Design the swivel post that carries a sliding arm and turns through 90° in a fixed base. Datum: swivel axis, base face z = 0.

Below, two 17 × 30 × 7 mm angular contact bearings sit at z = 1 to 8 and −16 to −9, with a spacer between. The front one's inner ring may be touched up to 21 mm diameter. The base has a boss up to z = 10 with a 26 mm opening. A washer with a 10.8 mm spigot, 3 mm long, and an M5 screw clamp the inner rings from behind.

Above, a guide carriage, 32 mm wide, rests at z = 44 with M3 threads at x = ±10, y = ±12.5. A cylinder adapter rests at z = 62, with M4 screws at x = ±6.5, y = ±21 and a 32 mm tongue down to z = 60.

Fixed cam plates reach in to 20 mm from the axis, up to z = 22. A lever passes 24 mm from the axis, up to z = 39; rollers come to 27 mm below z = 18, and to 28 mm up to z = 42. Side load is 100 N at z = 68. Make 300 a year.

Stress hardly matters: 100 N on a 60 mm arm gives about 13 MPa in the journal's undercut, 16.6 mm across. What counts is that seats and journal run true, so the post is one piece of C45, turned, with the journal ground and the flats milled.

The journal is 17.01 mm, a light press in both bearings, and ends 0.8 mm short of the rear bearing's back, so the washer bears on the ring and not on the post. A 21 mm shoulder meets the front ring. A wheel can't grind a sharp corner between journal and shoulder, and the ring's own corner clears only a 0.3 mm radius. So the journal has a turned undercut there, 2 mm wide and 0.2 mm deep, in which the wheel runs out. Its 0.4 mm corner radius lies half below the journal's surface and stays clear of the ring, which keeps 5 mm of its 7 mm seat.

A 25 mm neck leads up past the cam plates to a 47 mm body from z = 28, which just clears the lever. From z = 39.5, above the lever, it widens to 55 mm to carry two cheeks. The gap between them is 32.1 mm: it seats the carriage and locates the adapter's tongue. The carriage's M3 screws go in from below, with sunk heads. An 18 mm bore down the middle takes out weight where little is carried.

The part in CadQuery (millimetres):

```python
"""Pivot."""

from math import radians, tan
import cadquery as cq

BREAK, SMALL_BREAK = 0.5, 0.3
BOSS_H = 10
SEAT_LIP = 2
JOURNAL_FIT = 0.01
UNDERCUT, UNDERCUT_DEPTH, UNDERCUT_R = 2, 0.2, 0.4  # the grinding wheel runs out here, below the shoulder
JOURNAL_D, JOURNAL_SHOULDER_D, NECK_D = 17, 21, 25
PIVOT_D, PIVOT_LOW, PIVOT_HEAD_D, PIVOT_HEAD_LOW, PIVOT_TOP = 47, 28, 55, 39.5, 62
PIVOT_BEARING, BEARING_GAP = (JOURNAL_D, 30, 7), 10
JOURNAL_TOP = BOSS_H - SEAT_LIP
JOURNAL_END = JOURNAL_TOP - 2 * PIVOT_BEARING[2] - BEARING_GAP
WASHER_SPIGOT_D = 11
WASHER_SPIGOT = 3
PIVOT_THREAD = 10
HOLLOW_D = 18
HOLLOW_END = 18
CLAMP_GAP = 0.8  # under the washer, so that it bears on the inner ring even with the narrowest matched pair of bearings
PIVOT_END = JOURNAL_END + CLAMP_GAP
CARRIAGE_W = 44
CARRIAGE_SINK_D = 6
CARRIAGE_SINK = 3.5
CARRIAGE_SCREWS = [(u, v) for u in (-10, 10) for v in (-12.5, 12.5)]
ADAPTER_SCREWS = [(u, v) for u in (-6.5, 6.5) for v in (-21, 21)]
ADAPTER_THREAD = 10
CHEEK_GAP = 32.1
PITCH = {3: 0.5, 4: 0.7, 5: 0.8, 6: 1, 8: 1.25, 10: 1, 12: 1.75}  # M10 is fine
CLEAR = {3: 3.4, 4: 4.5, 5: 5.5, 6: 6.6}
RUN_OUT = 2.5  # pitches of tap drill under a blind thread


def mouth(z, out):
    """The workplane of holes or screws in a level face that looks up (out = 1) or down (out = -1)."""
    return cq.Workplane(cq.Plane((0, 0, z), (1, 0, 0), (0, 0, out)))


def turned(points):
    """A turned piece, from (radius, z) points."""
    return cq.Workplane("XZ").polyline(points).close().revolve(360, (0, 0, 0), (0, 1, 0))


def drilled(d, depth):
    """A hole down from z = 0 that ends in the drill's point."""
    return turned([(0, 0), (d / 2, 0), (d / 2, -depth), (0, -depth - d / 2 * tan(radians(20)))]).val()


def tapped(d, depth):
    """A thread down from z = 0, with the tap drill's run-out."""
    core, end = d - PITCH[d], depth + RUN_OUT * PITCH[d]
    return turned([(0, 0), (d / 2, 0), (d / 2, -depth), (core / 2, -depth), (core / 2, -end), (0, -end - core / 2 * tan(radians(20)))]).val()


def pivot_profile():
    journal, end = (JOURNAL_D + JOURNAL_FIT) / 2, PIVOT_END
    return [(0, end), (journal - SMALL_BREAK, end), (journal, end + BREAK), (journal, JOURNAL_TOP - UNDERCUT), (journal - UNDERCUT_DEPTH, JOURNAL_TOP - UNDERCUT + UNDERCUT_DEPTH), (journal - UNDERCUT_DEPTH, JOURNAL_TOP), (JOURNAL_SHOULDER_D / 2, JOURNAL_TOP), (JOURNAL_SHOULDER_D / 2, BOSS_H + 1), (NECK_D / 2, BOSS_H + 3),
            (NECK_D / 2, PIVOT_LOW), (PIVOT_D / 2 - BREAK, PIVOT_LOW), (PIVOT_D / 2, PIVOT_LOW + BREAK), (PIVOT_D / 2, PIVOT_HEAD_LOW), (PIVOT_HEAD_D / 2 - BREAK, PIVOT_HEAD_LOW), (PIVOT_HEAD_D / 2, PIVOT_HEAD_LOW + BREAK),
            (PIVOT_HEAD_D / 2, PIVOT_TOP), (0, PIVOT_TOP)]


hollow = drilled(HOLLOW_D, PIVOT_TOP - HOLLOW_END)
adapter_thread = tapped(4, ADAPTER_THREAD)
pivot_thread = tapped(5, PIVOT_THREAD)
cheek_slot = cq.Workplane("XY", origin=(0, 0, CARRIAGE_W)).box(
    2 * PIVOT_HEAD_D, CHEEK_GAP, PIVOT_TOP - CARRIAGE_W, centered=(True, True, False)
)

result = (
    turned(pivot_profile())
    .edges("%CIRCLE")
    .filter(lambda e: abs(e.Center().z - JOURNAL_TOP) < 0.01 and e.radius() < JOURNAL_D / 2)
    .fillet(UNDERCUT_R)
    .cut(cheek_slot)
    .copyWorkplane(mouth(PIVOT_LOW, -1))
    .pushPoints(CARRIAGE_SCREWS)
    .cboreHole(CLEAR[3], CARRIAGE_SINK_D, CARRIAGE_SINK, CARRIAGE_W - PIVOT_LOW)
    .copyWorkplane(mouth(PIVOT_TOP, 1))
    .pushPoints([(0, 0)])
    .cutEach(lambda loc: hollow.moved(loc), True)
    .copyWorkplane(mouth(PIVOT_TOP, 1))
    .pushPoints(ADAPTER_SCREWS)
    .cutEach(lambda loc: adapter_thread.moved(loc), True)
    .copyWorkplane(mouth(PIVOT_END, -1))
    .pushPoints([(0, 0)])
    .hole(WASHER_SPIGOT_D, WASHER_SPIGOT)
    .copyWorkplane(mouth(PIVOT_END + WASHER_SPIGOT, -1))
    .pushPoints([(0, 0)])
    .cutEach(lambda loc: pivot_thread.moved(loc), True)
)
```
